- Parks three finished drinks behind another row of parked drinks, where a robot's gripper fetches them.
- Cups: foot 60 mm, widening to 84 mm at 132 mm height, rim 90 mm, 0.45 kg full.
- Worktop: M4 threads on this row's centre line, 172 mm either side of its middle.
- The other row is 102 mm nearer the robot; its cup rims are 135 mm above the worktop.
- The gripper is 80 mm across. It holds a cup 82 mm above the cup's foot and reaches in level, over the nearer row.
- A clear wall stands 89 mm behind this row's centre line.
- Cups stand 102 mm apart, and must not tip when the next one is set down.
- Spilt coffee, daily wiping. 100 a year.

The height follows from the gripper. Its underside is 82 − 40 = 42 mm above the foot of the cup it holds, and it must clear rims at 135 mm. I put the rack's top at 145 mm. A cup in a 65 mm hole sinks until it is that wide, about 27 mm, so its foot is near 118 mm and the gripper passes at 160 mm. That leaves 25 mm for a lid and the robot's error.

The hole does the holding too: the cup wedges by its own taper and can't tip or slide. Three holes at 102 mm leave 37 mm of metal between them.

One strip of 2 mm stainless 304, 96 mm wide, is laser-cut and folded into a bridge with two 22 mm feet. A single M4 screw in each foot is enough for 1.4 kg of drinks. The long sides are open, so spills can be wiped out. It is coated black.

The part in build123d (millimetres):

```python
"""High rack, in the kiosk's axes: the worktop's top is z = 1020, the row's middle is x = 561, y = -415; the row runs along y, and the robot stands toward -x."""

from types import SimpleNamespace as Sizes
from build123d import *

CUT = Mode.SUBTRACT
UP = (Align.CENTER, Align.CENTER, Align.MIN)
CLEAR = {3: 3.4, 4: 4.5, 5: 5.5, 6: 6.6, 8: 9}  # clearance holes for M3 to M8 screws
TUBE = 40
WAIST_Z = 978
SHEET = 2
ARM_PLATE_Z = WAIST_Z + TUBE
WORKTOP_Z = ARM_PLATE_Z + SHEET
RACK_W, RACK_L, RACK_Y, RACK_FOOT, RACK_PITCH = 96, 316, -415, 22, 102
LOW_RACK, HIGH_RACK = Sizes(x=459, height=30, hole=69), Sizes(x=561, height=145, hole=65)  # the gripper reaches the high one over the low one's cups


def grid(us, vs):
    return [(u, v) for u in us for v in vs]


def both(size, about=0):
    return about - size / 2, about + size / 2


def outline(points, plane=Plane.XY):
    """A closed sketch through (u, v) or (u, v, corner radius)."""
    with BuildSketch(plane) as sketch:
        with BuildLine():
            Polyline([p[:2] for p in points], close=True)
        make_face()
        for u, v, radius in (p for p in points if len(p) > 2):
            fillet(sketch.vertices().sort_by_distance((u, v, 0))[0], radius)
    return sketch.sketch


def side(x):
    """The plane (y, z) at x, looking to the right."""
    return Plane.YZ.offset(x)


def level(z):
    return Plane.XY.offset(z)


def rounds(d, spots, plane, height, mode=Mode.ADD):
    """Cylinders that rise from the plane, or sink into it if the height is negative."""
    with Locations(plane.offset(min(height, 0))):
        with Locations(*spots):
            Cylinder(d / 2, abs(height), align=UP, mode=mode)


def holes(d, spots, plane, depth):
    rounds(d, spots, plane, -depth, CUT)


def strip(points, t, plane):
    """The section of folded sheet: one face runs through (u, v) or (u, v, inside radius), and the metal lies to its left."""
    steps = [(Vector(b[:2]) - Vector(a[:2])).normalized() for a, b in zip(points, points[1:])]
    near, far = [], []
    for p, before, after in zip(points, steps[:1] + steps, steps + steps[-1:]):
        mitre = Vector(-before.Y - after.Y, before.X + after.X) * (t / (1 + before.dot(after)))
        turn, inside = before.cross(after).Z, p[2] if len(p) > 2 else t
        radii = [(), ()] if abs(turn) < 1e-6 else [(inside + t,), (inside,)][::1 if turn > 0 else -1]
        near.append((*p[:2], *radii[0]))
        far.append((p[0] + mitre.X, p[1] + mitre.Y, *radii[1]))
    return outline(near + far[::-1], plane)


def fold(points, t, plane, width):
    extrude(strip(points, t, plane), width, dir=plane.z_dir)


RACK_SCREWS = grid((LOW_RACK.x, HIGH_RACK.x), both(RACK_L + 2 * RACK_FOOT - 16, RACK_Y))


def rack_places(kind):
    return grid([kind.x], [RACK_Y + k * RACK_PITCH for k in (-1, 0, 1)])


kind = HIGH_RACK

(y0, y1), top = both(RACK_L, RACK_Y), WORKTOP_Z + kind.height - SHEET
with BuildPart() as rack:
    fold([(y0 - RACK_FOOT, WORKTOP_Z), (y0 + SHEET, WORKTOP_Z), (y0 + SHEET, top), (y1 - SHEET, top), (y1 - SHEET, WORKTOP_Z), (y1 + RACK_FOOT, WORKTOP_Z)], SHEET, side(kind.x - RACK_W / 2), RACK_W)
    holes(kind.hole, rack_places(kind), level(top + SHEET), SHEET)
    holes(CLEAR[4], RACK_SCREWS, level(WORKTOP_Z + SHEET), SHEET)

result = rack.part
```
